This plate joins a grapple's body to the slewing ring that it turns on. Two side plates, 332 mm long, are welded beneath it, 115 to 127 mm in front of and behind the rotation axis. The ring's inner race sits on top: 264 mm bore, 324 mm outside, with twelve M10 screws on a 290 mm circle, the first at 15° from the long axis, reaching 12 mm below the race. The outer race's twelve M12 screws, with 18 mm heads, are driven from below on a 362 mm circle, the first on the long axis. In the centre, a 60 mm spindle foot passes through and must be free to shift 0.75 mm; its flange is held by four M8 screws on an 80 mm circle, at 45° to the long axis. A horizontal blade load of 18 kN makes up to 13 kN·m of tilt at the race. Yearly quantity: 300.

Tilt comes through the race screws. The worst is pulled by 4 × 13 kN·m / (12 × 0.29 m), about 15 kN, so the plate must be thick enough to thread. I take 15 mm S355, laser-cut, then drilled and milled.

Milling 2 mm off the outer area gives the race a flat seat and leaves a raised pilot of 263.8 mm that centres its bore. This is done after the side plates are welded on, because their welds bow the plate. The remaining 13 mm takes the full 12 mm of screw.

The outline is a rectangle of 340 × 264 mm joined to a disc of 322 mm. The rectangle covers the side plates; the disc supports the race where it overhangs them. Eight of the outer race's screws pass outside this outline. The other four would be covered, so I cut 20 mm notches in from the ends for their heads and the key.

The central hole is 63 mm, which leaves 1.5 mm all round the foot, twice its float.

The part in build123d (millimetres):

```python
"""Body top."""

import math
from build123d import *

def polar(radius, angle, about=(0, 0)):
    return about[0] + radius * math.cos(math.radians(angle)), about[1] + radius * math.sin(math.radians(angle))


M8 = (8, 1.25, 6.8)
M10 = (10, 1.5, 8.5)
DECK_T, DECK_X, DECK_Y, DECK_R = 15, 170, 132, 161  # top plate
SEAT_DEEP = 2  # the inner race's seat is cut so deep, which leaves its pilot
RACE_PILOT = 132
INNER_BOLTS = [polar(145, 15 + 30 * k) for k in range(12)]
OUTER_BOLTS = [polar(181, 30 * k) for k in range(12)]
ACCESS_HOLES, ACCESS_D = [p for p in OUTER_BOLTS if abs(p[0]) < DECK_X and abs(p[1]) < DECK_Y], 20
SPINDLE_FOOT_D = 60
SPINDLE_FLOAT = 0.75
SPINDLE_BOLTS = [polar(40, 45 + 90 * k) for k in range(4)]
PILOT_PLAY = 0.2

with BuildPart() as top:
    with BuildSketch():
        RectangleRounded(2 * DECK_X, 2 * DECK_Y, 5)
        Circle(DECK_R)
    extrude(amount=DECK_T - SEAT_DEEP)
    Cylinder(RACE_PILOT - PILOT_PLAY / 2, DECK_T, align=(Align.CENTER, Align.CENTER, Align.MIN))
    Hole(SPINDLE_FOOT_D / 2 + 2 * SPINDLE_FLOAT)
    with Locations(*INNER_BOLTS):
        Hole(M10[0] / 2)
    with Locations(*SPINDLE_BOLTS):
        Hole(M8[0] / 2)
    with BuildSketch():  # notches that reach the outer race's screws
        with Locations(*((x + math.copysign(ACCESS_D / 2, x), y) for x, y in ACCESS_HOLES)):
            SlotCenterToCenter(ACCESS_D, ACCESS_D)
    extrude(amount=DECK_T, mode=Mode.SUBTRACT)

result = top.part
```
